This part joins a wheel's steering spindle to the spring arm that carries the wheel. We build four a year.

Take the spindle axis and the part's top face as datum; a sleeve on the spindle bears on that face. The spindle is 25 in diameter and reaches 43 down. It has an 8 mm key that stands 3 proud, with 28 of straight length; in the straight-ahead position the key is on the +x side. An M10 screw from below pulls everything together.

The arm's leaves lie flat against the underside, 45 below the datum. They are 140 wide in x and take eight M8 screws at x = ±18 and ±54, y = ±30.

Everything turns 90° each way. A fixed inductive switch looks inward with its face at x = −79.5, 20 below the datum. It needs a steel target about 1.5 away in the straight-ahead position, and nothing may touch it.

Loads: 90 N m of steering torque, 850 N upright, and 1,100 N sideways at the floor, 445 below the underside.

I mill a solid block from 6061-T6, 140 x 90 and 45 high, so it fills the height between sleeve and leaves and grips the spindle over 43.

The bore is reamed to 25 and broached for the key. At 90 N m the key presses with 7,200 N on 3 x 28 mm, or 86 MPa, which the alloy bears.

Eight M8 threads, 20 deep, take the arm. The side force makes 490 N m at the underside. Over rows 60 apart that is 8.2 kN a row, about 2 kN a screw.

The switch shapes the plan. A square corner would swing at a radius of about 83 and strike its face at 79.5. With the corners cut back from 70 x 45 the largest radius is 75. An M8 thread in the −x side takes a steel cap screw as target. Its head is 8 high and ends at 78, which leaves 1.5.

CAD program (FreeCAD, mm):

```python
"""Steering block. z is the height above the floor: the top face, the brief's datum, is at 490 and the underside at 445."""

import FreeCAD as App
import Part
from FreeCAD import Vector

NX = Vector(-1, 0, 0)
NZ = Vector(0, 0, -1)
BOTH = (1, -1)
PITCH = {3: 0.5, 4: 0.7, 5: 0.8, 6: 1, 8: 1.25, 10: 1.5, 12: 1.75}


def level(points, z):
    return [Vector(p[0], p[1], z) for p in points]


KEY_W = 8
Z_SWITCH = 470
BEARINGS = {"6205": (25, 33.6, 52, 15), "6004": (20, 27, 42, 12), "608": (8, 12.5, 22, 7), "626": (6, 10.2, 19, 6)}  # bore, race, outside, width
LEAF_W = 140
LEAF_T = 4
LEAF_GAP = 20
Z_TOP_LEAF = 417
LEAF_PAIR = 2 * LEAF_T + LEAF_GAP
STEER_BLOCK_W, Z_STEER_BLOCK = 90, 490
LEAF_SCREW_X = (-54, -18, 18, 54)
STEER_BLOCK_SCREWS = [(x, 30 * s) for x in LEAF_SCREW_X for s in BOTH]


def rod(d, z0, z1):
    return Part.makeCylinder(d / 2, z1 - z0, Vector(0, 0, z0))


def block(x0, x1, y0, y1, z0, z1):
    return Part.makeBox(x1 - x0, y1 - y0, z1 - z0, Vector(x0, y0, z0))


def holes(d, depth, normal, points):
    """Holes into the face that looks along normal."""
    return [Part.makeCylinder(d / 2, depth, p, normal * -1) for p in points]


def tapped(m, depth, normal, points):
    """Blind threads, drilled three pitches deeper."""
    return holes(m, depth, normal, points) + holes(m - PITCH[m], depth + 3 * PITCH[m], normal, points)


def mirrored(half):
    """A whole outline from its half on +y."""
    return [*half, *[(p[0], -p[1]) for p in reversed(half) if p[1]]]


def prism(points, start, end, radius):
    """An upright prism with its corners rounded."""
    corners = level(points, start)
    face = Part.Face(Part.makePolygon(corners + corners[:1]))
    solid = face.extrude(Vector(0, 0, end - start))
    upright = [e for e in solid.Edges if e.BoundBox.ZLength > (end - start) / 2]
    return solid.makeFillet(radius, upright)


def keyway_depth(shaft, key):
    """DIN 6885: from the axis to the floor of the hub's keyway."""
    return shaft / 2 + {4: 1.8, 5: 2.3, 6: 2.8, 8: 3.3}[key]


def steer_block_plan():
    return mirrored([(LEAF_W / 2, 28), (58, STEER_BLOCK_W / 2), (-58, STEER_BLOCK_W / 2), (-LEAF_W / 2, 28)])


d, bottom = BEARINGS["6205"][0], Z_TOP_LEAF + LEAF_PAIR
part = prism(steer_block_plan(), bottom, Z_STEER_BLOCK, 4)
part = part.cut(rod(d, bottom, Z_STEER_BLOCK))
part = part.cut(block(0, keyway_depth(d, KEY_W), -KEY_W / 2, KEY_W / 2, bottom, Z_STEER_BLOCK))
part = part.cut(tapped(8, 20, NZ, level(STEER_BLOCK_SCREWS, bottom)))
part = part.cut(tapped(8, 19, NX, [Vector(-LEAF_W / 2, 0, Z_SWITCH)]))

result = part.removeSplitter()
Part.show(result)
```
